One half of a toy's upright gear case. It locates the motor and gears and stands on the toy's base.

Datum: lower front corner of the seam; u rearward, v up, d outward from the seam (mm).
- Motor axis u 10.4, front face v 39.5; can 20.1, 15.1 across flats, 25 long; bosses 6.15 and 10.
- Axles 2 x 20, centred on the seam, at (19.0, 47.2) and (30.3, 49.2); gear faces at d 1.25 and 3.0.
- Output at (41.6, 47.2): gear radius 9.6; shoulder at d 4.7; journal 7.5, narrowing 0.6° a side outward.
- Two 2.3 mm screws from the base, on the seam, at u 5 and 18.7, reaching v 5.8.
- A 4.4 mm lever swings past outside. Its axis is at d 13.9 where u = 0 and diverges at 24.5°; side play 1.0.
- Two 1 mm leads leave below.
- Output torque: up to 79 mN m.
- 100,000 a year.

The brief asks for every shaft position in one piece, so I mould it in ABS and draw it along the gear axes. Walls are 1.5 mm; the column's sides round the motor and its floor are 1.4 mm.

Shelves take the motor's bosses and flats, so it needs no screw. The axle seats are blind, 2.05 mm at the bottom and wider toward the mouth, which traps the axles once the case closes. The output bearing follows the journal's taper with 0.1 mm of play. A round bulge at the rear clears the output gear.

Three screw posts run 4 mm past the seam, so they also locate the other half. Both feet are whole on this shell, because a screw on the seam would otherwise wedge the halves apart. A slide forms them.

The upper front corner is set back 5 x 2.3 mm, parallel to the lever, and leaves 1.8 mm. With only a rounded edge the gap would be about 0.2 mm, less than the lever's side play.

The part in CadQuery (millimetres):

```python
"""Output shell. x is u and y is v; z, also called s, is -d: it points to the other half, the outer shell."""

from math import cos, radians, sin, tan
import cadquery as cq

DRAFT, RIB_DRAFT = 1, 0.6
RIB_T, ROOT_R, LEAD_IN = 1.2, 0.5, 0.3
PILOT_D = 1.8
BOSS_D = 4.8
FAN = 24.5
SHELL_WALL, SHELL_D, BOX_L, BOX_H = 1.5, 11.8, 49.5, 63.5
SHELL_IN = SHELL_D - SHELL_WALL
BROW_U, BROW_V, SHOULDER_U, SHOULDER_V, BELLY_V, TAIL_V = 10, 55.7, 19, 39.7, 30.5, 36.2
COLUMN_L, COLUMN_R, COLUMN_FLAT = 24.2, 11.6, 8.3
BOX_EDGE_R, BOX_CORNER_R, BULGE_R, BULGE_D = 1.5, 1.9, 11.7, 8.5
RELIEF_U = 5                    # the output shell's front corner is set back this far, parallel to the lever
FLOOR_V, FOOT_U, WIRE_HOLE = (3.2, 4.6), (5, 18.7), (4.4, 3.4)
FEET, WIRE_HOLE_U = [(0, u) for u in FOOT_U], sum(FOOT_U) / 2
CASE_SCREWS = [(15, 57.9), (24, 36.6), (7.2, 7.9)]
CASE_BOSS_S = 4
MOTOR_D, MOTOR_FLATS, MOTOR_L, MOTOR_NOSE, MOTOR_TAIL = 20.1, 15.1, 25, (6.15, 1.7), (10, 2.3)
MOTOR_U = 10.4
MOTOR_V = 39.5
MODULE = 0.5
WORM_PITCH_D = 5
SMALL_TEETH = 24
LARGE_TEETH = 37
PINION_TEETH = 9
WORM_PLAY, TRAIN_RISE, AXIS_V = 0.1, 10, 47.2
TRAIN_PLAY, SET_CLOSE = 0.1, 0.05
SPUR_CENTRES = MODULE * (LARGE_TEETH + PINION_TEETH) / 2 - SET_CLOSE
SMALL_AT = (MOTOR_U + (WORM_PITCH_D + MODULE * SMALL_TEETH) / 2 + WORM_PLAY, AXIS_V)
LARGE_AT = (SMALL_AT[0] + SPUR_CENTRES * cos(radians(TRAIN_RISE)), AXIS_V + SPUR_CENTRES * sin(radians(TRAIN_RISE)))
OUTPUT_AT = (2 * LARGE_AT[0] - SMALL_AT[0], AXIS_V)
SMALL_WHEEL_S = (-1.25, 1.25)
LARGE_PINION_S = (-3, 2.5)
AXLE_D = 2
AXLE_BOSS_D = 4.4
END_PLAY = 0.2
AXLE_SEAT_D = 2.05
AXLE_SEAT_S = 10.3
CLUTCH_GEAR_S = (-2.5, 0.5)
DISC_T = 2.2
JOURNAL_D = 7.5


def slope(length, angle=DRAFT):
    return length * tan(radians(angle))


def block(x0, x1, y0, y1, start, end, taper=0):
    """A rectangle between its sides, pulled between two levels; it narrows toward the end by the draft angle."""
    by = 2 * slope(abs(end - start), taper)
    return (
        cq.Workplane("XY", origin=((x0 + x1) / 2, (y0 + y1) / 2, start))
        .rect(x1 - x0, y1 - y0)
        .workplane(offset=end - start)
        .rect(x1 - x0 - by, y1 - y0 - by)
        .loft(ruled=True)
    )


def discs(d, start, end, taper, *centres):
    """Circles of one diameter, pulled between two levels; they narrow toward the end by the draft angle."""
    length = abs(end - start)
    way = cq.Vector(0, 0, 1 if end > start else -1)
    cones = [
        cq.Solid.makeCone(d / 2, d / 2 - slope(length, taper), length, cq.Vector(x, y, start), way)
        for x, y in centres
    ]
    return cq.Workplane(obj=cq.Compound.makeCompound(cones))


def lead_in(d, level, inward, *centres):
    """A chamfer at the mouth of bores that run from a level, up (1) or down (-1)."""
    return discs(d + 2 * LEAD_IN, level, level + inward * 1.4 * LEAD_IN, 45, *centres)


def upright(v):
    """Workplane: sketches in s and u, at a level along v."""
    return cq.Workplane(cq.Plane(origin=(0, v, 0), xDir=(0, 0, 1), normal=(0, 1, 0)))


def rod(d, v0, v1):
    """A cylinder on the motor's axis."""
    return upright(v0).center(0, MOTOR_U).circle(d / 2).extrude(v1 - v0)


def column_plan(grow, v0, v1):
    """The gearbox column, round over the motor and flat behind it."""
    front = (
        upright(v0)
        .center(0, (COLUMN_L - grow) / 2)
        .rect(4 * COLUMN_R, COLUMN_L + grow)
        .extrude(v1 - v0)
    )
    flat = (
        upright(v0)
        .center(0, (MOTOR_U + COLUMN_L + grow) / 2)
        .rect(2 * (COLUMN_FLAT + grow), COLUMN_L + grow - MOTOR_U)
        .extrude(v1 - v0)
    )
    return rod(2 * (COLUMN_R + grow), v0, v1).intersect(front).union(flat)


def box_outline(level, inset=0, r=0):
    """Wire: the gear case above the column, set in from its sides; r rounds its outer corners."""
    corners = [
        (0, SHOULDER_V, 0), (SHOULDER_U, SHOULDER_V, 0), (SHOULDER_U, BELLY_V, 0), (BOX_L, TAIL_V, r),
        (BOX_L, BOX_H, r), (BROW_U, BOX_H, r), (BROW_U, BROW_V, 0), (0, BROW_V, r),
    ]
    points = [cq.Vector(x, y) for x, y, _ in corners]
    path = cq.Workplane("XY", origin=(0, 0, level))
    for i, (point, corner) in enumerate(zip(points, corners)):
        before = (point - points[i - 1]).normalized()
        after = (points[(i + 1) % len(points)] - point).normalized()
        inward = (after - before) * (1 / before.cross(after).z)
        if corner[2]:
            centre, radius = point + inward * r, r - inset
            middle = centre - inward.normalized() * radius
            path = path.lineTo(centre.x + before.y * radius, centre.y - before.x * radius).threePointArc(
                (middle.x, middle.y), (centre.x + after.y * radius, centre.y - after.x * radius)
            )
        else:
            at = point + inward * inset
            path = path.lineTo(at.x, at.y) if i else path.moveTo(at.x, at.y)
    return path.close().val()


def box_block(start, end, taper=0, inset=0, r=0):
    """The gear case's outline, pulled between two levels."""
    wires = [box_outline(start, inset, r), box_outline(end, inset + slope(abs(end - start), taper), r)]
    return cq.Workplane(obj=cq.Solid.makeLoft(wires, True))


def tail_relief(offset=0):
    """What the slanted front corner leaves out."""
    plane = cq.Plane(origin=(RELIEF_U, 0, -SHELL_D), xDir=(0, 1, 0), normal=(slope(1, FAN), 0, 1))
    return cq.Workplane(plane).workplane(offset=offset).rect(200, 200).extrude(-20)


def gearbox_half():
    """Walls, floor and the motor's shelves."""
    box = (
        box_block(0, -SHELL_D, DRAFT, r=BOX_CORNER_R)
        .faces("<Z")
        .edges()
        .filter(lambda e: e.Center().y > SHOULDER_V + 1 or e.Center().x > SHOULDER_U + 1)
        .fillet(BOX_EDGE_R)
        .cut(tail_relief())
    )
    box_room = (
        box_block(0, -SHELL_IN, DRAFT, inset=SHELL_WALL)
        .cut(tail_relief(SHELL_WALL))
        .edges()
        .filter(lambda e: abs(e.Center().z) > 1)
        .fillet(ROOT_R)
    )
    column = block(0, COLUMN_L, 0, SHOULDER_V + 1, 0, -SHELL_D, DRAFT).intersect(column_plan(0, -1, BOX_H))
    column_room = (
        block(SHELL_WALL, COLUMN_L - SHELL_WALL, -2, SHOULDER_V + 3, 0, -SHELL_D, DRAFT)
        .intersect(column_plan(-1.4, -3, BOX_H))
        .cut(block(0, COLUMN_L, *FLOOR_V, 0, -SHELL_D, -RIB_DRAFT))
    )

    rear, nose = MOTOR_V - MOTOR_L - 0.2, MOTOR_V + 0.2
    girth = MOTOR_V - MOTOR_L / 2
    shelves = cq.Workplane()
    for v, t, seated_d in ((rear - RIB_T, RIB_T, MOTOR_FLATS), (girth - RIB_T / 2, RIB_T, MOTOR_FLATS), (nose, MOTOR_NOSE[1], MOTOR_NOSE[0])):
        shelves = shelves.add(block(1, MOTOR_U + seated_d / 2 + 1.6, v, v + t, -0.1, -SHELL_D, -RIB_DRAFT))
    can = block(
        MOTOR_U - MOTOR_FLATS / 2 - 0.15, MOTOR_U + MOTOR_FLATS / 2 + 0.15, girth - 2, girth + 2, 0, -SHELL_D, RIB_DRAFT
    ).intersect(rod(MOTOR_D + 1, girth - 3, girth + 3))
    shelves = (
        cq.Workplane(obj=cq.Compound.makeCompound(shelves.vals()))
        .intersect(column_plan(-0.7, 0, BOX_H))
        .cut(rod(MOTOR_TAIL[0] + 0.1, rear - 2, rear + 1))
        .cut(rod(MOTOR_NOSE[0] + 0.1, nose - 1, nose + 2))
        .cut(can)
    )

    return (
        box.union(column)
        .union(discs(2 * BULGE_R, 0, -BULGE_D, DRAFT, OUTPUT_AT))
        .cut(box_room)
        .cut(discs(2 * (BULGE_R - SHELL_WALL), 0, -(BULGE_D - SHELL_WALL), DRAFT, OUTPUT_AT))
        .cut(column_room)
        .union(shelves)
        .cut(block(WIRE_HOLE_U - WIRE_HOLE[0] / 2, WIRE_HOLE_U + WIRE_HOLE[0] / 2, 1, FLOOR_V[1] + 1, 0, -WIRE_HOLE[1] / 2))
    )


def mid_wall():
    """The room of the gearbox up to the middle of its walls, where the screw posts end."""
    room = box_block(0.9 - SHELL_D, SHELL_D - 0.9, inset=0.8, r=BOX_CORNER_R)
    return room.union(column_plan(-0.6, 1, SHOULDER_V))


back = -SHELL_IN - 0.3
shell = gearbox_half()

# Screw posts, axle bosses and the spindle's bearing
posts = discs(BOSS_D - 0.3, CASE_BOSS_S, back, -RIB_DRAFT, *CASE_SCREWS).intersect(mid_wall())
shell = (
    shell.union(posts)
    .cut(discs(PILOT_D, CASE_BOSS_S, -SHELL_IN + 1.5, RIB_DRAFT, *CASE_SCREWS))
    .cut(lead_in(PILOT_D, CASE_BOSS_S, -1, *CASE_SCREWS))
)
for at, face in ((SMALL_AT, SMALL_WHEEL_S[0]), (LARGE_AT, LARGE_PINION_S[0])):
    shell = (
        shell.union(discs(AXLE_BOSS_D, face - END_PLAY, back, -RIB_DRAFT, at))
        .cut(discs(AXLE_SEAT_D, -AXLE_SEAT_S, face, -RIB_DRAFT, at))
        .cut(lead_in(AXLE_D + 0.1, face - END_PLAY, -1, at))
    )
shell = (
    shell.union(discs(JOURNAL_D + 3.2, CLUTCH_GEAR_S[0] - DISC_T - END_PLAY, back, -DRAFT, OUTPUT_AT))
    .cut(discs(JOURNAL_D + TRAIN_PLAY, CLUTCH_GEAR_S[0] - DISC_T, -SHELL_D, RIB_DRAFT, OUTPUT_AT))
    .cut(lead_in(JOURNAL_D + TRAIN_PLAY, CLUTCH_GEAR_S[0] - DISC_T - END_PLAY, -1, OUTPUT_AT))
)

# Two feet on the seam take the screws from the base
for s, u in FEET:
    foot = cq.Solid.makeCone(
        BOSS_D / 2, BOSS_D / 2 - slope(FLOOR_V[1]), FLOOR_V[1], cq.Vector(u, FLOOR_V[1], s), cq.Vector(0, -1, 0)
    )
    shell = shell.union(cq.Workplane(obj=foot))
shell = shell.cut(upright(0).pushPoints(FEET).circle(PILOT_D / 2).extrude(FLOOR_V[1] + 0.1))

result = shell
```
